A pipetting robot's front door slides 400 mm up its own slope. This part is the door's structure; 150 a year.

x from mid-width, s up the slope from the middle of the 3 mm gap below the door (the frame's lower edge is at s 1.5), d behind the outer skin's face. Skins 2 mm thick are bonded on the front.
- Ball slides: inner faces x ±922.3, 26 mm wide, threads at s 160, 370, 580, d 25.
- Gas springs: M6 heads at s 629, d 25, 70 to 77 N each. Their fixed feet, 12 mm thick, reach inward past x ±922.3 at s 75, d 25.
- Panes, bonded behind: x ±880, s 55 to 459. Their seam rail needs studs at x ±868, s 338.
- Handle: M4 screws at x 0, ±300, s 39.
- Right side: 8 mm lock bolt at s 106, d 25. A sensor beyond x 922 at s 22 to 58 must see a magnet with studs at x 907, s 21 and 59.
- Left: a fixed button bracket fills x beyond -889 up to s 48.
- The roof's edge passes at d 44.

The whole door weighs about 14 kg; the hand force must stay under 60 N.

The gas springs balance a 14 kg door, so weight decides the material. In 2 mm aluminium the frame weighs about 3.6 kg. Steel would add some 6.9 kg, or 68 N, more than the whole hand force allowed. It is laser-cut, bent and powder coated.

Each side has a 40 mm flange at x ±922.3 that ends at d 42. It backs the slide's full 26 mm and still passes the roof's edge. Slide, gas spring and lock all meet it on one line at d 25. The bolt's hole is 11 mm, 1.5 mm clear all round.

Below s 92 the flanges are cut away: on both sides they would hit the gas springs' feet, which reach up to s 81, and on the right, metal there would also stand between sensor and magnet. A notch at the lower left clears the button bracket by 2 mm.

The window runs from s 75 to 425 and is 1,584 to 1,664 mm wide, so the panes overlap the frame by at least 20 mm for their bond. Its lower edge rises to s 100 over the middle 720 mm, above the handle.

The part in OpenSCAD (millimetres):

```openscad
// Door frame. y is the brief's s, z is -d: the back of the door faces down.

$fn = 96;

SEAM = 935;
SKIN = 2;
GAP = 3;
SLIDE_THICK = 12.7;
DOOR_SLIDE_HOLES = [40, 250, 460];
DOOR_SEAM = 338;
DOOR_FLANGE = 42;
GUIDE_N = -25;
GUIDE_S = 120;
STRUT_S = 629;
LOCK_S = 106;
DOOR_RAIL_X = 880;
SENSOR_S = 40;
ACTUATOR_X = 907;
HANDLE_S = 39;
BUTTON = [-912, 25];
SIDES = [-1, 1];
M4_CLEARANCE = 4.5;
M6_CLEARANCE = 6.6;

half = SEAM - SLIDE_THICK;
top = STRUT_S + 12;
eps = 0.01;

function unit(v) = v / norm(v);

// Points of the arc that rounds the corner p between its neighbours.
function fillet(before, p, after, r) =
    let (
        a = unit(before - p),
        b = unit(after - p),
        h = acos(a * b) / 2,
        centre = p + unit(a + b) * r / sin(h),
        from = p + a * r / tan(h) - centre,
        start = atan2(from[1], from[0]),
        sweep = (180 - 2 * h) * sign(cross(p - before, after - p)),
        steps = ceil(abs(sweep) * $fn / 360)
    )
    [for (i = [0 : steps]) centre + r * [cos(start + sweep * i / steps), sin(start + sweep * i / steps)]];

// A symmetric outline from its right half.
function mirrored(corners) = concat(
    corners,
    [for (i = [len(corners) - 1 : -1 : 0]) [-corners[i][0], corners[i][1], corners[i][2]]]
);

// A face through corners [x, y, radius].
module outline(corners) {
    n = len(corners);
    points = [for (c = corners) [c[0], c[1]]];
    polygon([
        for (k = [0 : n - 1])
            each corners[k][2] > 0
                ? fillet(points[(k + n - 1) % n], points[k], points[(k + 1) % n], corners[k][2])
                : [points[k]]
    ]);
}

// Sheet with a flange bent down at each end.
module pan() {
    translate([0, top, 0])
        rotate([90, 0, 0])
            linear_extrude(top - GAP / 2)
                outline(mirrored([
                    [half - SKIN, -2 * SKIN, SKIN],
                    [half - SKIN, -DOOR_FLANGE, 0],
                    [half, -DOOR_FLANGE, 0],
                    [half, -SKIN, 2 * SKIN]
                ]));
}

// Cuts the outline of its children through the face.
module face_cut() {
    translate([0, 0, -2 * SKIN - eps])
        linear_extrude(2 * SKIN + eps)
            children();
}

module face_hole(d, x, y) {
    face_cut() translate([x, y]) circle(d = d);
}

// Hole through the flange at side s.
module flange_hole(d, s, y) {
    translate([s * (half - SKIN / 2), y, GUIDE_N])
        rotate([0, 90, 0])
            cylinder(d = d, h = SKIN + 2 * eps, center = true);
}

difference() {
    pan();

    // lower flange ends, cut away for the gas springs' feet and the sensor
    for (s = SIDES)
        translate([s > 0 ? half - 8 : -half - 1, 0, -DOOR_FLANGE - 1])
            cube([9, LOCK_S - 14, DOOR_FLANGE + 1]);

    // window
    face_cut()
        outline(mirrored([[360, 100, 10], [372, 75, 10], [792, 75, 25], [832, 425, 12]]));

    // button notch
    face_cut()
        translate(BUTTON - [20, 20])
            offset(r = 10) square(90 - 2 * 10, center = true);

    // slide and strut screws
    for (s = SIDES) {
        for (x = DOOR_SLIDE_HOLES)
            flange_hole(M4_CLEARANCE, s, GUIDE_S + x);
        flange_hole(M6_CLEARANCE, s, STRUT_S);
    }

    // handle screws
    for (x = [-300, 0, 300])
        face_hole(M4_CLEARANCE, x, HANDLE_S);

    // lock
    flange_hole(11, 1, LOCK_S);

    // actuator and seam studs
    for (s = SIDES) {
        face_hole(4, ACTUATOR_X, SENSOR_S + s * 19);
        face_hole(4, s * (DOOR_RAIL_X - 12), DOOR_SEAM);
    }
}
```
